Design the bearing tube of a crushing claw, one a year. The claw swings 45° on a fixed 35 mm pin, slowly but under heavy load: a blow on the closing claw puts 112 kN on the pivot, half at each end.

From the claw's middle plane, outward on both sides:
- The claw's side plates are 4 mm wear steel. Their outer faces cross the pin's axis at 71 mm and lean 5.4° from square. They will be welded to your tube.
- The frame's inner faces are at 81 mm.
- A flanged bronze bush goes in at each end: 41.05 mm outside, 35 mm long, with a flange 50 mm across and 5 mm thick that runs against the frame.

Both bushes are to be greased through one M6 nipple. The arena is dusty, and the pin must still slide in after welding.

Alignment matters most, because one straight pin has to pass both bushes. So the tube is turned from S355 tube and bored 41 mm right through from one end, which puts both seats on one axis. It is welded on a mandrel, to keep them there.

The bore gives each bush 0.05 mm of interference. Half the load on one seat is 56 kN / (41 × 35 mm) = 39 N/mm². The outside is 50 mm, the same as the flange, so the flange covers the whole 4.5 mm wall.

The length is 151 mm. With the flanges on, 0.5 mm stays free at each side of the frame. The leaning plates reach out to about 73 mm, so the tube still stands 2 mm proud for an outside weld.

Between the bushes 81 mm of bore is left as a grease chamber. The M6 hole enters it at the middle, and is tapped after welding.

The part in CadQuery (millimetres):

```python
"""Pivot tube."""

import cadquery as cq

LEAD_IN = 0.5  # chamfer on bores and shaft ends
PIVOT_TUBE_D, PIVOT_TUBE_W = 50, 75.5
BUSH_D = 41

tube = (
    cq.Workplane("XY")
    .circle(PIVOT_TUBE_D / 2)
    .circle(BUSH_D / 2)
    .extrude(PIVOT_TUBE_W, both=True)
    .faces("<Z or >Z")
    .edges()
    .chamfer(LEAD_IN)
)

NIPPLE = cq.Workplane("YZ", origin=(PIVOT_TUBE_D / 2, 0, 0))

result = tube.cut(NIPPLE.circle(6 / 2).extrude(-PIVOT_TUBE_D / 4))
```
